- Left wall of a toy robot's gearbox; 200,000 a year, dry use, built by hand.
- Datum: outer face. Positions are (rearward, up) from midway between the axles; depths run inward.
- Output sleeve, 6.5 mm, turns at (0, 27).
- Leg guide pins at (±22, 20), through the lower frame, which lies against the outer face: 3.9 mm shanks, 4.6 mm barbs catching at depth 4.4. Each takes 6 N sideways.
- Arch pin at (−20, 55.3): 3.35 mm shank, 3.95 mm barb, same catch. It enters 3.95 mm thick, and narrows to its shank between depths 0.4 and 0.7. The arch's flat peg, 3.95 mm wide, enters at (16, 61.5).
- Spare 4 mm holes for the kit's other builds at (±11, 39.3), (20, 55.3) and (−16, 61.5).
- Motor holder seats at depth 17.5, with 2.5 mm pegs, ribbed to 2.75 and 3 long, at (−19, 39.3) and (13, 21.5).
- Motor's 6.1 mm rear boss ends at depth 4.4, at (12, 38.3); leave 0.5 mm.
- Deck, 1.7 mm thick, top at height 53.9, tongue 29 wide.
- The head's ear, 17.6 mm across, swings down toward (−1, 75) as the head bows; the top edge leaves it a 9 mm radius there.
- Covers meet the edges at ±27.8. Their windows, 5.3 mm high at height 20.3 and 5.8 at 59, span depths 1.15 to 4.4; catches, at heights 21.7 and 57.6, grip 2.1 mm beyond the edge.

The plate has to locate a gear train and still snap together by hand, so everything is moulded into one ABS piece. The smooth outer face lies in the cavity, and posts and bosses stand in the core.

A 1.2 mm skin with a 4.4 mm deep rim keeps it light and stiff. Bosses rise to the same 4.4 mm, where the pins' barbs catch. The arch pin's hole is 3.4 mm; the other pin holes are 4 mm.

Two posts reach the motor holder, with 2.6 mm seats that crush its ribbed pegs. Solid below the seats, they would stand 5 mm thick on the 1.2 mm skin, and sink the smooth face outside. So 2.4 mm pockets run on to depth 1.2, with 0.6° of draft; that leaves 1.6 mm of wall at the root, which is still thicker than the skin, and a faint ring may show outside. The boss behind the motor is cut 0.5 mm shorter, to leave room for scatter in motor length. The sleeve's bore starts at 6.7 mm and tapers outward with the draft.

Two rails, 1.9 mm apart, take the deck. Four barbed tabs hold the covers. They stand at the rim, so the mould forms them without side cores.

The model, in CadQuery:

```python
"""Left side plate. x runs rearward and y up, from midway between the axles; depths are negative z."""

import math
import cadquery as cq

WALL = 1.2
DRAFT, SHALLOW_DRAFT = 0.6, 3  # the second on low walls
EDGE = 0.6  # length of the taper at the tabs' tips
LEAD = 0.3  # lead-in of pegs and bores
BORE = 4
SINK, SINK_H = 5.3, 1.2  # counterbore at the outer end of each pin hole; the arch pin steps down in it
HOOK_BARB = 0.3
HOOK_BACK = 0.2
GRIP = 3  # length of a seat that grips, which has no draft
SNUG = 0.1  # play of a snapped pin
PLAY = 0.2  # play of a running pin
SMALL_BORE = 3.4
GRID, ROW = 22, 7  # hole grid of the lower frame
SIDE_X, SIDE_Y, SIDE_RIM = 26.5, 27.8, 4.4
SIDE_BOTTOM, SIDE_TOP = 12, 67.6
SIDE_CREST = [(6, 69.4), (-1, 69.4), (-9, 72.6), (-13.8, 72.6), (-15.8, SIDE_TOP)]
EAR_REST, EAR_REST_R = (-1, 75), 9
GUIDE_Z = 20
MID_HOLE = (11, 39.3)
ARCH_HOLE = (20, 55.3)
TOP_HOLE = (16, 61.5)
SIDE_HOLES = [(GRID, GUIDE_Z), MID_HOLE, ARCH_HOLE, TOP_HOLE]
TAB_ROWS, TAB_W, TAB_T, TAB_L, TAB_GRIP = (20.3, 59), 5.2, 3.2, 3.5, 2.1
CATCH_ROWS = (21.7, 57.6)
CATCH_W = 2
DECK_Z = 53.9
DECK_T = 1.7
DECK_TONGUE = 29
RAIL_H = 2  # ribs that hold the deck
MOTOR_L = 12.5
MOTOR_TAIL_H = 0.6
END_ROOM = 0.5  # behind the motor, for the scatter of its length
MOTOR_X = SIDE_X - SIDE_RIM - MOTOR_TAIL_H - MOTOR_L
HOLDER_POSTS = [(-19, MID_HOLE[1]), (13, 21.5)]
POST_D, POST_PEG = 5.2, 2.6
COARSE = 1
Z_DRIVE = 13
Z_TRANSFER = 27
OUTPUT_AT = (0, ROW + COARSE * (Z_DRIVE + Z_TRANSFER) / 2)
SLEEVE_D = 6.5


def inset(points, distance):
    """Moves the sides of a counterclockwise polygon inward and keeps its corners sharp."""
    corners = []
    for a, b, c in zip(points[-1:] + points[:-1], points, points[1:] + points[:1]):
        m, n = [cq.Vector(p[1] - q[1], q[0] - p[0]).normalized() for p, q in ((a, b), (b, c))]
        shift = (m + n) * (distance / (1 + m.dot(n)))
        corners.append((b[0] + shift.x, b[1] + shift.y))
    return corners


def drafted(points, start, end, angle=DRAFT):
    """Extrudes a polygon from the height start to the height end, narrowing by the draft."""
    narrow = inset(points, abs(end - start) * math.tan(math.radians(angle)))
    base = [cq.Vector(x, y, start) for x, y in points]
    top = [cq.Vector(x, y, end) for x, y in narrow]
    walls = [[base[i - 1], base[i], top[i], top[i - 1]] for i in range(len(base))]
    faces = [cq.Face.makeFromWires(cq.Wire.makePolygon(loop, close=True)) for loop in [base, top, *walls]]
    return cq.Workplane(obj=cq.Solid.makeSolid(cq.Shell.makeShell(faces)))


def post(places, d, start, end, angle=DRAFT):
    """Round bosses, or pockets, with draft."""
    height = abs(end - start)
    cone = cq.Solid.makeCone(
        d / 2,
        d / 2 - height * math.tan(math.radians(angle)),
        height,
        dir=cq.Vector(0, 0, math.copysign(1, end - start)),
    )
    return cq.Workplane(origin=(0, 0, start)).pushPoints(places).eachpoint(lambda loc: cone.moved(loc), True)


def bore(places, d, start, end):
    return cq.Workplane(origin=(0, 0, start)).pushPoints(places).circle(d / 2).extrude(end - start)


def barb(grip, back, tip):
    """The outline (out, along) of a barb that catches a mate's face at grip: its back, its crest and its lead-in."""
    start = grip + SNUG / 2
    return [(0, start), (HOOK_BARB, start + back), (HOOK_BARB, start + back + SNUG), (-SNUG, grip + tip)]


def funnel(places, d, z, way):
    """Lead-in at the mouth of a bore that runs from z up (way 1) or down (-1)."""
    return post(places, d + 2 * LEAD, z, z + way * 2 * LEAD, 45)


def side_plate():
    """What both side plates share. The outer face lies on z = 0."""
    edge = [(-SIDE_Y, SIDE_BOTTOM), (SIDE_Y, SIDE_BOTTOM), (SIDE_Y, SIDE_TOP), *SIDE_CREST, (-SIDE_Y, SIDE_TOP)]
    holes = [(side * y, z) for y, z in SIDE_HOLES for side in (-1, 1)]

    plate = (
        drafted(edge, -SIDE_RIM, 0)
        .cut(post([EAR_REST], 2 * EAR_REST_R, -SIDE_RIM, 0, -DRAFT))
        .faces(">Z")
        .edges()
        .chamfer(LEAD)
    )
    room = drafted(inset(edge, WALL), -SIDE_RIM, -WALL).cut(
        post([EAR_REST], 2 * (EAR_REST_R + WALL), -SIDE_RIM, -WALL, -DRAFT)
    )
    plate = (
        plate.cut(room)
        .union(post(holes, SINK + 2 * WALL - 0.7, -WALL, -SIDE_RIM))
        .union(post([OUTPUT_AT], SLEEVE_D + PLAY + 2 * WALL, -WALL, -SIDE_RIM))
    )

    for side in (-1, 1):
        # a web runs the two top bosses together
        a, b = [cq.Vector(side * y, z, -WALL) for y, z in (ARCH_HOLE, TOP_HOLE)]
        web = (
            cq.Workplane(cq.Plane((a + b) * 0.5, b - a, (0, 0, -1)))
            .rect((b - a).Length, BORE + WALL)
            .extrude(SIDE_RIM - WALL, taper=DRAFT)
        )
        plate = plate.union(web)
        for z, catch in zip(TAB_ROWS, CATCH_ROWS):
            half = [(-WALL / 2, TAB_W / 2), (TAB_L - EDGE, TAB_W / 2), (TAB_L, TAB_W / 2 - LEAD)]
            tab = (
                cq.Workplane(origin=(0, 0, -SIDE_RIM))
                .polyline([(side * (SIDE_Y + y), z + way * w) for way in (1, -1) for y, w in half[::way]])
                .close()
                .extrude(TAB_T)
            )
            nose = [
                (side * (SIDE_Y + y), TAB_T - SIDE_RIM + x)
                for x, y in [(-SNUG, TAB_GRIP), *barb(TAB_GRIP, HOOK_BACK, TAB_L - TAB_GRIP)]
            ]
            hook = cq.Workplane("XZ", origin=(0, catch, 0)).polyline(nose).close().extrude(CATCH_W / 2, both=True)
            plate = plate.union(tab).union(hook)

    for z in (DECK_Z + PLAY / 2, DECK_Z - DECK_T - WALL - PLAY / 2):
        rail = cq.Workplane(origin=(0, z + WALL / 2, -WALL)).rect(DECK_TONGUE, WALL).extrude(-RAIL_H)
        plate = plate.union(rail)

    plate = plate.cut(post(holes, SINK, 0, -SINK_H + LEAD, SHALLOW_DRAFT))
    for hole in holes:
        d = SMALL_BORE if hole == (-ARCH_HOLE[0], ARCH_HOLE[1]) else BORE  # the arch pin's is the smaller one
        plate = plate.cut(bore([hole], d, 0, -SIDE_RIM)).cut(funnel([hole], d, -SINK_H + LEAD, -1))
    return plate.cut(post([OUTPUT_AT], SLEEVE_D + PLAY, -SIDE_RIM, 0))


post_end = MOTOR_X - SIDE_X
result = (
    side_plate()
    .cut(bore([MID_HOLE], SINK + 2 * WALL, -SIDE_RIM, END_ROOM - SIDE_RIM))  # the boss behind the motor is shorter
    # posts for the motor holder
    .union(post(HOLDER_POSTS, POST_D, -WALL, post_end))
    .cut(bore(HOLDER_POSTS, POST_PEG, post_end, post_end + GRIP + PLAY))
    .cut(post(HOLDER_POSTS, POST_PEG - PLAY, post_end, -WALL))  # hollow down to the skin, which solid posts would sink
    .cut(funnel(HOLDER_POSTS, POST_PEG, post_end, 1))
)
```
